In a compact servo this compound gear turns directly above the motor, round a fixed hood that covers the motor's pinion. Heights in mm from the underside of its larger wheel.

- Fixed hood on the gear's own axis: 6.3 across up to 3.7, then a 4.2 neck up to 5.5. A hardened 1.5 pin stands on the neck and is held again above 11.5.
- Driven at 9.0 centres by an 11-tooth pinion: module 0.3, 25°, shift +0.35, teeth from -0.3 to 1.95. Ratio 49:11.
- Drives, on the same side and at the same centres, a 28-tooth wheel: module 0.5, 25°, shift -0.4, at 7.6 to 11.2. Ratio 28:8.
- Under that wheel hangs a pinion 7.3 across, from 2.0 up.
- 0.12 N m at stall, 510 rpm.
- Greased, light in weight, 20,000 a year.

The hood takes the place where a normal hub would sit, so the gear is a hat: a 49-tooth wheel at the brim, a hollow body over the hood, and an 8-tooth pinion on the crown. PA6-GF30 moulds all of it in one piece. It is fed on the axis so that no flow fronts meet in the teeth, then drilled and reamed.

The brim is 1.7 mm thick and passes 0.3 mm under the hanging pinion. The body is 9.4 mm across, which leaves 9.0 - 4.7 - 3.65 = 0.65 mm to that pinion. Its bore is 7 mm at the mouth, for a wall of about 1.2 mm.

The crown ends at 7.3 mm, just under the driven wheel, and the pinion goes on to 11.3 mm. It carries 0.12 N m / 2 mm = 60 N, so its teeth are shifted by +0.4 for thicker roots. The 1.52 mm bore runs 5.75 mm along the pin, to resist tilting.

CAD program (CadQuery, mm):

```python
"""Second gear. Its hollow hat covers the hood, and lifts the pinion to the top level."""

import math
import cadquery as cq

DRAFT = 1
INSIDE_R = 0.4
END_PLAY = 0.05
LEAD_IN = 0.3
CHAMFER = 0.15


class Gear:
    def __init__(self, module, teeth, pressure_angle, shift, tip_d, form_d, backlash):
        self.module, self.teeth, self.pressure_angle, self.shift = module, teeth, pressure_angle, shift
        self.tip_d, self.form_d, self.backlash = tip_d, form_d, backlash


SECOND_WHEEL = Gear(0.3, 49, 25, -0.35, 15.1, 14, 0.03)
SECOND_PINION = Gear(0.5, 8, 25, 0.4, 5.25, 3.5, 0.04)
Z_SECOND, SECOND_FACE, SECOND_H = 22.9, 1.7, 11.3
HAT_D, HAT_BORE, HAT_H, HAT_TOP, HAT_HUB_D = 9.4, 7, 7.3, 1.2, 3.4
OUTER_PIN_D = 1.5
PIN_PLAY = 0.02
Z_HOOD_TOP = 28.4


def lean(height, angle=DRAFT):
    """How far a drafted face moves in over a height."""
    return height * math.tan(math.radians(angle))


def polar(radius, degrees):
    return radius * math.cos(math.radians(degrees)), radius * math.sin(math.radians(degrees))


def gear_outline(gear, pinion=False):
    """Involute teeth, and roots that are one arc from flank to flank. A wheel has a tooth on +x, a pinion a gap on -x."""
    pitch, pitch_r, form_r = 360 / gear.teeth, gear.module * gear.teeth / 2, gear.form_d / 2
    base_r = pitch_r * math.cos(math.radians(gear.pressure_angle))
    thickness = gear.module * (math.pi / 2 + 2 * lean(gear.shift, gear.pressure_angle)) - gear.backlash

    def roll(r):
        return math.sqrt(max((r / base_r) ** 2 - 1, 0))

    def half_angle(r):
        return math.degrees(thickness / (2 * pitch_r) + roll(pitch_r) - math.atan(roll(pitch_r)) - roll(r) + math.atan(roll(r)))

    foot, tip = roll(form_r), roll(gear.tip_d / 2)
    flank = [base_r * math.hypot(1, foot + (tip - foot) * k / 5) for k in range(6)]

    # the root arc leaves the flank tangentially, and is deepest in the middle of the gap
    half_gap = math.radians(pitch / 2 - half_angle(form_r))
    sagitta = form_r * math.sin(half_gap) * math.tan((math.pi / 2 - half_gap - math.atan(foot)) / 2)
    root_r = form_r * math.cos(half_gap) - sagitta

    start = 180 + pitch / 2 if pinion else 0
    outline = cq.Workplane("XY").moveTo(*polar(flank[0], start - half_angle(flank[0])))
    for tooth in range(gear.teeth):
        at = start + pitch * tooth
        rising, falling = ([polar(r, at + side * half_angle(r)) for r in flank] for side in (-1, 1))
        outline = (
            outline.spline(rising[1:], includeCurrent=True)
            .lineTo(*falling[-1])
            .spline(falling[-2::-1], includeCurrent=True)
        )
        root = polar(form_r, at + half_angle(form_r)), polar(form_r, at + pitch - half_angle(form_r))
        if form_r < base_r:
            outline = outline.lineTo(*root[0])
        outline = outline.threePointArc(polar(root_r, at + pitch / 2), root[1])
        if form_r < base_r:
            outline = outline.lineTo(*polar(base_r, at + pitch - half_angle(base_r)))
    return outline.close()


def socket(diameter, depth):
    """A hole along +z with a lead-in at its mouth."""
    r = diameter / 2
    return (
        cq.Workplane("XZ")
        .polyline([(0, 0), (r + CHAMFER, 0), (r, LEAD_IN), (r, depth), (0, depth)])
        .close()
        .revolve(360, (0, 0), (0, 1))
    )


def drafted(diameter, height, angle=DRAFT):
    """A round boss or core along +z that has this diameter at its foot."""
    return cq.Workplane("XY").circle(diameter / 2).extrude(height, taper=angle)


z_hub, z_ceiling = Z_HOOD_TOP + END_PLAY - Z_SECOND, HAT_H - HAT_TOP
hollow = (
    cq.Sketch()
    .polygon([(0, 0), (HAT_BORE / 2, 0), (HAT_BORE / 2 - lean(z_ceiling), z_ceiling), (HAT_HUB_D / 2 + LEAD_IN, z_ceiling),
              (HAT_HUB_D / 2, z_hub), (0, z_hub), (0, 0)])
    .vertices(">Y")
    .fillet(INSIDE_R)
)
gear = (
    gear_outline(SECOND_WHEEL)
    .extrude(SECOND_FACE)
    .union(drafted(HAT_D, HAT_H).faces(">Z").edges().fillet(INSIDE_R))
    .union(gear_outline(SECOND_PINION, pinion=True).extrude(SECOND_H))
    .cut(cq.Workplane("XZ").placeSketch(hollow).revolve(360, (0, 0), (0, 1)))
    .cut(socket(OUTER_PIN_D + PIN_PLAY, SECOND_H).translate((0, 0, z_hub)))
)

result = gear
```
